- Closes the brake and encoder at the back of a robot's wheel motor, and holds the motor's cable.
- Datum: the flat steel end shield, 90 mm across; depth counts away from it, angles from the cable's side.
- Brake and encoder: 56 mm across, 43 deep in all.
- Four leads of up to 3.4 mm leave the shield at radius 31, at ±6° and ±18°, and run past the brake.
- Shield threads: three M3 on an 81 mm circle, at 60°, 180° and 300°.
- Four M4 cap screws on an 80 mm circle, from 45° in steps of 90°, have 7 mm heads that must seat on the shield itself.
- Cable: 12 mm, in an M20 × 1.5 gland with 8 mm of thread. It leaves radially at depth 34; the gland seats at radius 41.
- The motor swings 5° each way, so the cable bends in use.
- Room: 55 deep. Dry indoors. 720 a year.

A cup with a side boss, 720 times a year, is worth a small mould. PA6-GF30 is stiff enough to hold the gland while the cable bends.

The bore is 68 mm at the flange. Round the 56 mm brake that leaves a 6 mm gap, in which the 3.4 mm leads pass. The cup is 50 mm deep with a 2.2 mm end wall, so almost 5 mm stay free beyond the encoder. The side wall is 2.2 mm thick too, with 0.7° of draft.

A 26 mm boss gives the gland a flat seat at radius 41 and about 7 mm of thread. A slide in the mould forms it, and it is then drilled and tapped.

The flange is 90 mm across and 3 mm thick, with three M3 holes. Four notches of 7.6 mm keep it clear of the motor's tie screws. Clamped through plastic, those would lose their tension.

The model, in build123d:

```python
"""Drive cover."""

import math
from build123d import *

DRAFT = 0.7
DRIVE_D = 90
TIE_R = 40
COVER_BOLT_R = 40.5
COVER_END = 12
SHIELD_AT = 62
GLAND_AT = 28
GLAND_R = 41
GLAND_M = 20
COVER_BORE = 68
UP, DOWN = (Align.CENTER, Align.CENTER, Align.MIN), (Align.CENTER, Align.CENTER, Align.MAX)
CUT = Mode.SUBTRACT
X = Vector(1, 0, 0)
Z = Vector(0, 0, 1)
TAPER = 2 * math.tan(math.radians(DRAFT))
CLEAR = {3: 3.4, 4: 4.5, 5: 5.5, 6: 6.6, 12: 12.5}


def at(origin, z=Z, x=None):
    return Plane(origin, x_dir=x, z_dir=z).location


def ring(radius, count, z=0, start=0):
    return [Rot(0, 0, start + 360 * k / count) * Pos(radius, 0, z) for k in range(count)]


TIES = ring(TIE_R, 4, start=45)
COVER_BOLTS = ring(COVER_BOLT_R, 3, start=60)


def block(x0, x1, y0, y1, z0, z1, mode=Mode.ADD):
    with Locations(((x0 + x1) / 2, (y0 + y1) / 2, (z0 + z1) / 2)):
        Box(x1 - x0, y1 - y0, z1 - z0, mode=mode)


def rod(d, z0, z1, mode=Mode.ADD):
    with Locations((0, 0, z0)):
        Cylinder(d / 2, z1 - z0, align=UP, mode=mode)


def holes(places, d, reach=12):
    with Locations(*places):
        Cylinder(d / 2, 2 * reach, mode=CUT)


def notches(places, d, z0, z1):
    """They leave a plastic flange clear of screws that must seat on metal."""
    with Locations(*places):
        rod(d, z0, z1, CUT)
        block(0, d, -d / 2, d / 2, z0, z1, CUT)


def shape(corners, plane=Plane.XY, cut=None):
    """A polygon on a plane. A corner (u, v, size) is rounded, or broken if cut is chamfer."""
    with BuildSketch(plane) as sketch:
        Polygon(*[corner[:2] for corner in corners], align=None)
        for u, v, size in (corner for corner in corners if len(corner) > 2):
            (cut or fillet)(sketch.vertices().sort_by_distance((u, v, 0))[0], size)
    return sketch.sketch


def turned(corners, mode=Mode.ADD):
    """Revolves a half section of (diameter, z) or (diameter, z, chamfer) about z."""
    revolve(shape([(d / 2, *rest) for d, *rest in corners], Plane.XZ, chamfer), Axis.Z, mode=mode)


GLAND_BOSS = at((GLAND_R, 0, GLAND_AT - SHIELD_AT), X)


def drive_cover_blank():
    """Closes brake and encoder; z = 0 lies on the end shield, and depth runs toward -z."""
    end = COVER_END - SHIELD_AT
    with BuildPart() as cover:
        turned([(0, end), (COVER_BORE + 4.4 + end * TAPER, end, 1.5), (COVER_BORE + 4.4, -3), (DRIVE_D, -3), (DRIVE_D, 0), (0, 0)])
        with Locations(GLAND_BOSS):
            Cone(13.2, 13, 12, align=DOWN)
        turned([(0, end + 2.2), (COVER_BORE + end * TAPER, end + 2.2, 0.5), (COVER_BORE, 0), (0, 0)], CUT)
        notches(TIES, 7.6, -3, 0)
        holes(COVER_BOLTS, CLEAR[3], 5)
    return cover.part


with BuildPart() as cover:
    add(drive_cover_blank())
    holes([GLAND_BOSS], GLAND_M, 10)

result = cover.part
```
